This part is the hull-side half of a small crawler's track frame. Everything inside the track hangs on it. Positions in mm: x to the rear from the machine's middle, z from the ground.

- Hull studs M5: (-50, 117), (47, 117), (144, 117), (-102, 80), (82, 80).
- Spacers to the frame's outer half, M5: (-62, 80), (42, 80).
- Spring seats, M5: x -126, 15, 156 at z 100. The front one also takes 260 N along x.
- Wheel-arm journals, 7 mm spigots: x -156, -15, 126 at z 76. Stop pins, 7 mm: 15 above each, and (163, 84).
- Idler, 78 across: M6 axle screw, 15 each way from (-194, 97).
- Drive axis (205, 105): 22 mm motor pilot; M4 on a 35 circle from 0°; a 58 mm housing foot with M4 on a 50 circle from 45°.
- The track's teeth pass 39 from the idler's axis and 31 from the drive's.
- Mud and water; 200 a year.

Twenty-six holes and a slot must lie true to each other in one plane, so one flat plate carries them all. It is laser-cut from 3 mm 6061-T6 and powder coated, with the reamed holes and clamped faces masked.

The outline stays inside the track. The front is an arc of 37 mm radius about the idler's rearmost place, 2 mm inside the teeth. The rear closes round the drive axis at 29 mm, which backs the whole housing foot and again leaves 2 mm.

The slot is 36 × 6.6 mm, which gives an M6 screw its 30 mm of travel. The seven journal and pin holes are reamed to 7 mm, because spigots and not screws take the blows there. Screw holes are 5.5 and 4.5 mm. The motor's pilot passes a 22.2 mm hole with play, so the plate doesn't compete with the housing for centring.

At the front seat, 260 N on a 5 mm screw in 3 mm of plate is 17 MPa.

The part in build123d (millimetres):

```python
"""Inner plate, drawn flat: x is the machine's x, y is the height above the ground (the machine's z), and the thickness runs from z = 0 up."""

from math import acos, atan2, cos, degrees, dist, radians, sin
from build123d import *

PLATE = 3
SLIP_PLAY = 0.2  # of the motor's pilot in its hole, on the diameter
CLEARANCE = {3: 3.4, 4: 4.5, 5: 5.5, 6: 6.6}
SPROCKET_AT = (205, 105)
IDLER_AT, IDLER_DIAMETER, IDLER_TRAVEL = (-194, 97), 78, 15
FRAME_TOP, FRAME_BOTTOM, FRAME_NOSE_END, FRAME_REAR, FRAME_CORNER = 130, 66, -148, 174, 4
NOSE_RADIUS = IDLER_DIAMETER / 2 - 2
FRAME_NOSE = (IDLER_AT[0] + IDLER_TRAVEL, IDLER_AT[1])  # the idler's rearmost place: the track clears the plates at every setting
STATIONS = [15 + k * 141 for k in (-1, 0, 1)]  # x of each spring
SPRING_ARM, PIVOT_Z, SEAT_Z = 30, 76, 100
STOP_RADIUS = 15
PIVOTS = [(x - SPRING_ARM, PIVOT_Z) for x in STATIONS]
SEATS = [(x, SEAT_Z) for x in STATIONS]
BUMP_PIN = (163, 84)
PINS = [(x, z + STOP_RADIUS) for x, z in PIVOTS] + [BUMP_PIN]
MOUNTS = [(47 + k * 97, 117) for k in (-1, 0, 1)] + [(-102, 80), (82, 80)]  # spacers that are screwed on to the hull's studs
TIES = [(-62, 80), (42, 80)]
PIN_SPIGOT = 7
MOTOR_CIRCLE = 35
MOTOR_PILOT = 22
HOUSING_FLANGE = 58
HOUSING_CIRCLE = 50


def polar(radius, angle, centre=(0, 0)):
    return centre[0] + radius * cos(radians(angle)), centre[1] + radius * sin(radians(angle))


def bolt_circle(diameter, centre=(0, 0), start=45):
    return [polar(diameter / 2, start + 90 * k, centre) for k in range(4)]


def tangents(circles):
    """For circles (x, y, r) in anticlockwise order: the outward normal of the straight that leaves each."""
    return [degrees(atan2(b[1] - a[1], b[0] - a[0]) - acos((a[2] - b[2]) / dist(a[:2], b[:2]))) for a, b in zip(circles, circles[1:] + circles[:1])]


def wrapped(circles, grow=0):
    """The face inside a band that is drawn tight round the circles."""
    normals = tangents(circles)
    with BuildSketch() as face:
        with BuildLine():
            for k, (x, y, r) in enumerate(circles):
                ahead = circles[(k + 1) % len(circles)]
                CenterArc((x, y), r + grow, normals[k - 1], (normals[k] - normals[k - 1]) % 360)
                Line(polar(r + grow, normals[k], (x, y)), polar(ahead[2] + grow, normals[k], ahead))
        make_face()
    return face.sketch


def rounded(*corners):
    """A polygon of corners (x, y) or (x, y, radius)."""
    with BuildSketch() as face:
        with BuildLine():
            Polyline(*[c[:2] for c in corners], close=True)
        make_face()
        for x, y, radius in (c for c in corners if len(c) == 3):
            fillet(face.vertices().sort_by_distance((x, y, 0))[0], radius)
    return face.sketch


def frame_outline(*rear):
    """A side plate from its round nose to the corners given, with the holes that both plates have."""
    with BuildSketch() as outline:
        add(wrapped([(*FRAME_NOSE, NOSE_RADIUS), (FRAME_NOSE_END, FRAME_BOTTOM + FRAME_CORNER, FRAME_CORNER), (FRAME_NOSE_END, FRAME_TOP - FRAME_CORNER, FRAME_CORNER)]))
        add(rounded((FRAME_NOSE_END, FRAME_BOTTOM), *rear, (FRAME_NOSE_END, FRAME_TOP)))
        with Locations(IDLER_AT):
            SlotCenterToCenter(2 * IDLER_TRAVEL + 6 - CLEARANCE[6], CLEARANCE[6], mode=Mode.SUBTRACT)
        with Locations(*PIVOTS, *PINS):
            Circle(PIN_SPIGOT / 2, mode=Mode.SUBTRACT)
        with Locations(*SEATS, *MOUNTS, *TIES):
            Circle(CLEARANCE[5] / 2, mode=Mode.SUBTRACT)
    return outline.sketch


with BuildPart() as plate:
    with BuildSketch():
        add(frame_outline((FRAME_REAR, FRAME_BOTTOM), (FRAME_REAR, FRAME_TOP)))
        add(wrapped([(*SPROCKET_AT, HOUSING_FLANGE / 2), (FRAME_REAR, FRAME_TOP - FRAME_CORNER, FRAME_CORNER), (FRAME_REAR, FRAME_BOTTOM + FRAME_CORNER, FRAME_CORNER)]))
    extrude(amount=PLATE)
    with Locations(SPROCKET_AT):
        Hole((MOTOR_PILOT + SLIP_PLAY) / 2)
    with Locations(*bolt_circle(MOTOR_CIRCLE, SPROCKET_AT, 0), *bolt_circle(HOUSING_CIRCLE, SPROCKET_AT)):
        Hole(CLEARANCE[4] / 2)

result = plate.part
```
